- Soft running surface of one mecanum roller, on smooth indoor floors.
- Datum: the roller's centre, on its axis.
- Place in the wheel: nine rollers, 40 degrees apart, each at 45 degrees to the axle with its centre 24.3 mm from it. Together they should roll like a wheel of 30 mm radius, without bumps.
- Core: polypropylene, 6.8 mm across at the middle, tapering to 5.8 at ±11.8, with a 2.2 mm bore. The tread must stay on it without glue.
- Pocket: 12.4 mm across at the middle, 9.9 at the ends, with walls at ±12; the core's ends take the thrust.
- Rigid parts of the wheel reach 28.8 mm radius and must not touch the floor.
- Up to 7.4 N on one roller.
- 720,000 a year.

A straight roller laid at 45 degrees would touch the 30 mm circle only with its ends, so the tread is a barrel: 11.4 mm at the waist, 8.9 at the ends, 23 long. With that curve the wheel is still 29.9 mm in radius where one roller hands over to the next, a ripple of about 0.1 mm, and 1.1 mm clear of the rigid parts.

TPE grips smooth floors and bonds to the polypropylene as it is moulded over it. It is 2.3 mm thick at the waist and about 1.5 at the ends.

The core sits on a tapered mandrel, and a second mandrel enters from the other side, so the bore is backed while the TPE is injected. The mould parts at the waist, the widest place, and a hot tip feeds an end face, away from the running surface. The end edges are rounded by 0.5 mm. The tread stops short of the core's ends, so it never rubs on the pocket's walls.

The model, in CadQuery:

```python
"""Roller tread. Barrel-shaped, so that the wheel's outline stays a circle from roller to roller."""

import cadquery as cq

ROLLER_R = 5.7
ROLLER_END_R = 4.45
ROLLER_L = 23
CORE_R, CORE_END_R, CORE_PROUD = 3.4, 2.9, 0.3


def turned(*points):
    """An outline of (radius, z), to revolve about z."""
    return cq.Workplane("XZ").polyline(points).close()


def barrel(waist, end, length):
    return (
        cq.Workplane("XZ")
        .moveTo(end, -length / 2)
        .threePointArc((waist, 0), (end, length / 2))
        .lineTo(0, length / 2)
        .lineTo(0, -length / 2)
        .close()
    )


def core_outline():
    end = ROLLER_L / 2 + CORE_PROUD
    return turned((0, -end), (CORE_END_R, -end), (CORE_R, 0), (CORE_END_R, end), (0, end))


core = core_outline().revolve(360, (0, 0), (0, 1))

tread = (
    barrel(ROLLER_R, ROLLER_END_R, ROLLER_L)
    .revolve(360, (0, 0), (0, 1))
    .faces("|Z")
    .edges()
    .fillet(0.5)
    .cut(core)
)

result = tread
```
